Three bundles of leads leave a lamp housing through a notch in its thin metal wall. The housing is lowered over them after wiring, so the leads cannot be threaded through a closed hole. This part fills the notch, keeps the leads off the sheet's edge and holds back most of the light.

The notch is 45 mm wide and 14 mm high, open at the bottom, where the optical bench closes it. The wall is 1 mm thick. The part is glued to the bench before the leads go in. From the notch's centre, 7 mm above the bench, the bundles cross at -14, 0 and +14 mm, all at mid height. They measure 4.7, 4.1 and 3 mm across and already have their plugs on.

Air beside the lamps may reach 90 °C before a cut-out acts, with some ultraviolet light. Nothing pulls on the leads in use. One per instrument, 1,200 a year.

The plugs are already on, so each hole needs a way in from the edge. A soft material can open for the lead and close again, and silicone stands both the 90 °C and the ultraviolet.

The comb is a 44 x 14 mm block cut from 6 mm sheet, with no mould to pay for. It fills the notch's height and leaves 0.5 mm at each end. At 6 mm it stands well past both faces of the 1 mm wall, so no lead meets the metal's edge. Silicone adhesive holds its underside to the bench, as other glues hardly stick to silicone.

The three holes have the bundles' own diameters, so the rubber closes round them. A 1 mm slit runs up from each hole to the top edge, and the leads are pressed in through it before the housing comes down. The slits remain as narrow paths for light, which is the price of fitting finished leads. The gaps at the ends let through about as much again: 14 mm² of opening against the slits' 15 mm².

The model, in FreeCAD:

```python
"""Lead comb. It fills the lamp cover's notch and grips the leads, which are pressed in through its slits."""

import math

import FreeCAD as App
import Part
from FreeCAD import Vector

COMB_W = 44
COMB_H = 14
COMB_T = 6
COMB_HOLES = {"halogen": (-14, 4.7), "deuterium": (0, 4.1), "motor": (14, 3)}
SLIT_W = 1

# Outline, counterclockwise from the upper left corner
top = COMB_H / 2
s = SLIT_W / 2
p = Vector(COMB_W / 2, top, 0)
edges = Part.makePolygon([
    Vector(-COMB_W / 2, top, 0),
    Vector(-COMB_W / 2, -top, 0),
    Vector(COMB_W / 2, -top, 0),
    p,
]).Edges

# Each slit runs from the top edge into its hole
for x, d in reversed(list(COMB_HOLES.values())):
    r = d / 2
    y = math.sqrt(r**2 - s**2)
    right = Vector(x + s, y, 0)
    left = Vector(x - s, y, 0)
    edges += Part.makePolygon([p, Vector(x + s, top, 0), right]).Edges
    edges.append(Part.Arc(right, Vector(x, -r, 0), left).toShape())
    p = Vector(x - s, top, 0)
    edges.append(Part.makeLine(left, p))
edges.append(Part.makeLine(p, Vector(-COMB_W / 2, top, 0)))

comb = Part.Face(Part.Wire(edges)).extrude(Vector(0, 0, COMB_T))

result = comb
Part.show(result)
```
